Hoses for a robot's tool, a bundle of up to 28 mm, pass through the hollow last axis. This part shields them from the gears and grease. It stands still while the tool side turns round its far end. Positions are from the shoulder against which it is pressed.

- Holder: press bore of 49.96 mm, from 0 to 24; the shoulder behind it has a bore of 46.5.
- Plain bush 50 × 55 × 10, from 310 to 320.
- Shaft seal 50 × 72 × 8, from 323 to 331.
- Rotating bore between them: 58.
- Turning ±360° at up to 220°/s; grease outside.
- Rubber bushes in both ends.
- Quantity: 300 yearly.

One outside diameter suits everything here: 50 mm fits the holder, the bush and the seal, and clears the 58 mm rotating bore by 4 all round. So the part stays a plain tube, 333 mm long.

The wall is 2.5 mm. That leaves a 45 mm bore, ample for a 28 mm bundle even with rubber bushes in the ends, and the end face still bears on the holder's shoulder, whose bore is 46.5.

Surface speed is low, π × 50 × 37 / 60 = 97 mm/s, but bush and lip always rub on the same two bands, in grease that gathers wear. Bearing steel 100Cr6 is sold as tube and hardens well. The bands under bush and seal are hardened, then ground.

Both ends taper over 5 mm, by 1 mm at the holder's end and by 1.75 mm at the seal's. One taper starts the press fit, the other leads the seal on. For the seal 1 mm is too shallow: it ends at 48 mm, where a lip for a 50 mm shaft wants 46.5, so the lip can catch on the end face and turn. The 1.75 mm taper ends at 46.5 and leaves 0.75 mm of wall at the tip. The holder's end keeps its 1 mm, or its face would miss the shoulder. The tube ends 2 mm beyond the seal, with the lip still on the full diameter.

The part in build123d (millimetres):

```python
"""Wrist liner, along z. The holder's shoulder is at z = 106, and the brief's positions run from there toward -z, to the tube's end at z = -227."""

from typing import NamedTuple
from build123d import *

X = Vector(1, 0, 0)
NOSE = {-1: (1.75, 5), 1: (1, 5)}  # the tapers at the seal's end and at the holder's, by the side they point to: depth, length


class Reducer(NamedTuple):
    """Cycloidal reducer. The carrier's mounting face is z = 0, and the unit lies above it."""
    length: int
    carrier_d: int
    bore: int
    body_d: int
    body_from: int
    flange_d: int
    flange: tuple  # from, to: the link lies on the second face
    case_bolts: tuple  # count, circle, thread
    carrier_bolts: tuple
    bearing: int  # section of the two main bearings
    ratio: int
    rating: str
    kg: tuple  # case, carrier, input gear, each main bearing, seal


REDUCER_6 = Reducer(86, 142, 83, 162, 8, 194, (24, 50), (12, 178, 8), (10, 124, 8), 7, 29, "620 N m, peak 1,550 N m, tilting 1,400 N m, bore 55", (4.4, 4.8, 1.8, 0.17, 0.02))
LINER_D, LINER_WALL, LINER_STOP = 50, 2.5, (46.5, 2)  # the tube, and the shoulder that it is pressed against: bore, length
WRIST_R = 100
CARRIER_6_X = -128
LINER_HUB = (92, 8, 77)


def outline(points):
    """A polygon; a third number rounds that corner, or bevels it if it is negative."""
    with BuildSketch() as sketch:
        Polygon(*[p[:2] for p in points], align=None)
        for u, v, r in [p for p in points if len(p) > 2]:
            (fillet if r > 0 else chamfer)(sketch.vertices().sort_by_distance((u, v, 0))[0], abs(r))
    return sketch.sketch


def spin(profile, plane=Plane.XY, mode=Mode.ADD):
    """Revolves an (r, z) profile about the plane's normal."""
    revolve(Plane(plane.origin, plane.x_dir, -plane.y_dir) * outline(profile), Axis(plane.origin, plane.z_dir), mode=mode)


CARRIER_6_AT = X * CARRIER_6_X
CUP_FLOOR = CARRIER_6_AT - X * (REDUCER_6.length + 2)
LINER_6_X = (CUP_FLOOR.X - 11, WRIST_R + LINER_HUB[1] - LINER_STOP[1])


def taper_nose(d, z, side):
    """Tapers the end of a tube that lies at z and points to this side."""
    deep, long = NOSE[side]
    spin([(d / 2 - deep, z), (d / 2 + 1, z), (d / 2 + 1, z - side * long), (d / 2, z - side * long)], mode=Mode.SUBTRACT)


def tube(outer, inner, z0, z1):
    with BuildPart() as piece:
        spin([(inner / 2, z0), (outer / 2, z0), (outer / 2, z1), (inner / 2, z1)])
    return piece.part


ends = LINER_6_X

with BuildPart() as piece:
    add(tube(LINER_D, LINER_D - 2 * LINER_WALL, *ends))
    for z, side in zip(ends, (-1, 1)):
        taper_nose(LINER_D, z, side)

result = piece.part
```
